The control cabinet of a welding positioner needs a plate that carries its switchgear, about 6 kg, and can be wired on the bench. It goes in through a door opening 410 mm wide and 460 high, onto four M6 standoffs at (±188, ±213) from its centre. Once inside, its back can't be reached. M4 screws hold two rails at (-90, 117), (66, 117), (-90, -27) and (153, -27), an inverter at (-179, 79) and (-127, -61), a transformer at (84, 155) and (150, 79), and a terminal strip at (-79, -153) and (133, -153). Wiring ducts are stuck on. The machine travels by lorry, and 150 are built a year.

The opening sets the size: 400 × 450 mm passes with 5 mm to spare on each side. I laser-cut it from 2 mm galvanised sheet, which needs no paint and gives the ducts' adhesive a flat face.

Since nobody can hold a nut behind the plate, all ten M4 points are 5.4 mm holes for clinch nuts, pressed in from the back. A unit can then be changed from the front with a screwdriver, and the threads are stronger than ones tapped in 2 mm sheet.

The four corner holes are 7 mm for M6 screws, so the plate drops onto its standoffs without forcing. They lie 12 mm from the edges. Corners are rounded to 4 mm to spare hands and wires when the wired plate is lifted in.

The model, in CadQuery:

```python
"""Mounting plate."""

import cadquery as cq

PLATE = (400, 450, 2)
PLATE_SCREWS = tuple((x, y) for x in (-188, 188) for y in (-213, 213))
GRID = 9
RAIL_Y, RAIL_X, STRIP_AT = (117, -27), ((-99, 75), (-99, 162)), (27, -153)
INVERTER_AT, TRANSFORMER_AT = (-153, 9), (117, 117)
INVERTER_SCREWS, TRANSFORMER_SCREWS, STRIP_SCREWS = ((-26, 70), (26, -70)), ((-33, 38), (33, -38)), ((-106, 0), (106, 0))
CLINCH_HOLE = 5.4


def shifted(points, by):
    return [(x + by[0], y + by[1]) for x, y in points]


UNIT_HOLES = [*shifted(INVERTER_SCREWS, INVERTER_AT), *shifted(TRANSFORMER_SCREWS, TRANSFORMER_AT), *shifted(STRIP_SCREWS, STRIP_AT)]
RAIL_HOLES = [(x, y) for y, (left, right) in zip(RAIL_Y, RAIL_X) for x in (left + GRID, right - GRID)]
PLATE_HOLES = UNIT_HOLES + RAIL_HOLES

result = (
    cq.Workplane("XY")
    .box(*PLATE, centered=(True, True, False))
    .edges("|Z")
    .fillet(4)
    .faces(">Z")
    .workplane(origin=(0, 0, PLATE[2]))
    .pushPoints(PLATE_SCREWS)
    .hole(7)
    .pushPoints(PLATE_HOLES)
    .hole(CLINCH_HOLE)
)
```
